We need a brake caliper body that serves three joints of a manipulator: 180 a year.

Origin: the moving pad's centre on the disc's face; x points away from the disc's axis, z away from the disc. The disc is 7 mm thick, and its edge is at most x = 18. At x = -46 stands a steel face, 70 mm wide, with M10 threads at y = ±25, z = 15 and 45. The spring cylinder seats at z = 55 by a 16 mm long M36x1.5 nose, and drives a 34.42 mm plunger with a 32 mm pad. Opposite, the fixed pad sits on an M36x1.5 plug, 20 mm long, which must be adjustable and lockable by an M6 screw from the side.

At one joint a small bracket is screwed on at z = -34, with M5 at x = -34, y = ±20. The springs press with 4,400 N. At two of the joints an end stop hits both jaws sideways, with up to 16 kN in all: at x = -9 on one, at x = -32 on the other.

I saw a 90 x 70 x 89 mm block from 6061-T6 flat bar and mill the rest. One part then serves all three joints.

A 14 mm slot leaves 3.5 mm each side of the disc and runs to x = 22, which clears the disc's edge by 4 mm. The 22 mm bridge behind it carries the pads' force: 4,400 N x 33 mm over 70 x 22 mm gives 26 MPa of bending and 3 of tension. If the stop's hit is shared, 8 kN on the free jaw twists the bridge with about 37 MPa at x = -9, and with about 57 at x = -32, where the lever is 65 mm. 6061-T6 yields in shear at about 140.

A 34.5 mm bore guides the plunger, and M36x1.5 threads take the cylinder on one side and the pad's plug on the other. An M6 cross hole meets the plug. Four 11 mm holes run right through the jaw on the cylinder's side for long M10 screws; they pass the thread with 1.5 mm of wall. All yokes get the two M5 holes.

CAD program (CadQuery, mm):

```python
"""Caliper yoke. The origin is the moving pad's centre on the disc; x points away from the disc's axis."""

import math
import cadquery as cq

PITCH = {4: 0.7, 5: 0.8, 6: 1, 8: 1.25, 10: 1.5, 12: 1.75, 16: 2, 20: 2.5, 24: 3}  # ISO 261 coarse
CLEAR = {4: 4.5, 5: 5.5, 6: 6.6, 8: 9, 10: 11, 12: 13.5, 16: 17}  # ISO 273
DRILL_POINT = 118
M5_THREAD = 13
DISC_T = 7
YOKE_IN, YOKE_OUT, YOKE_W, YOKE_TOP, YOKE_BOTTOM = 46, 44, 70, 55, 34  # from the pad's centre on the disc
YOKE_THROAT, YOKE_GAP = 22, 3.5  # the slot: its depth past the pad's centre, its room each side of the disc
YOKE_SCREWS = [(y, z) for y in (-25, 25) for z in (15, 45)]  # tightened with the brake on, which sets the yoke to its disc
YOKE_THREAD, NOSE_THREAD, YOKE_BORE = (36, 1.5), 19, 34.5  # takes the cylinder's nose at one end and the pad adjuster at the other
ADJUSTER_LOCK_Z = -23
STAY_SCREWS = [(-34, y) for y in (-20, 20)]  # from the pad's centre


def tap_drill(d, pitch):
    """The stock drill for a thread's core."""
    step = 0.05 if d - pitch <= 13 else 0.25
    return round(math.ceil((d - pitch) / step - 0.45) * step, 2)


def tapped_hole(size, depth):
    """A blind metric thread, drilled three pitches deeper, from the origin up."""
    core = tap_drill(size, PITCH[size]) / 2
    drilled = depth + math.ceil(3 * PITCH[size])
    point = core / math.tan(math.radians(DRILL_POINT / 2))
    return (
        cq.Workplane("XZ")
        .polyline([(0, 0), (size / 2, 0), (size / 2, depth), (core, depth), (core, drilled), (0, drilled + point)])
        .close()
        .revolve(360, (0, 0), (0, 1))
    )


yoke = (
    cq.Workplane("XZ")
    .polyline([
        (-YOKE_IN, -YOKE_BOTTOM),
        (YOKE_OUT, -YOKE_BOTTOM),
        (YOKE_OUT, YOKE_TOP),
        (-YOKE_IN, YOKE_TOP),
        (-YOKE_IN, YOKE_GAP),
        (YOKE_THROAT, YOKE_GAP),
        (YOKE_THROAT, -DISC_T - YOKE_GAP),
        (-YOKE_IN, -DISC_T - YOKE_GAP),
    ])
    .close()
    .extrude(YOKE_W / 2, both=True)
)

yoke = (
    yoke
    .cut(cq.Workplane("XY").circle(YOKE_BORE / 2).extrude(YOKE_TOP))
    .cut(cq.Workplane("XY").workplane(offset=YOKE_TOP - NOSE_THREAD).circle(YOKE_THREAD[0] / 2).extrude(NOSE_THREAD))
    .cut(cq.Workplane("XY").circle(YOKE_THREAD[0] / 2).extrude(-YOKE_BOTTOM))
    .cut(cq.Workplane("XZ", origin=(0, YOKE_W / 2, ADJUSTER_LOCK_Z)).circle(6 / 2).extrude(YOKE_W / 2))
)

for x, y in STAY_SCREWS:
    yoke = yoke.cut(tapped_hole(5, M5_THREAD).translate((x, y, -YOKE_BOTTOM)))

yoke = yoke.cut(
    cq.Workplane("YZ", origin=(-YOKE_IN, 0, 0))
    .pushPoints(YOKE_SCREWS)
    .circle(CLEAR[10] / 2)
    .extrude(YOKE_IN + YOKE_OUT)
)

result = yoke
```
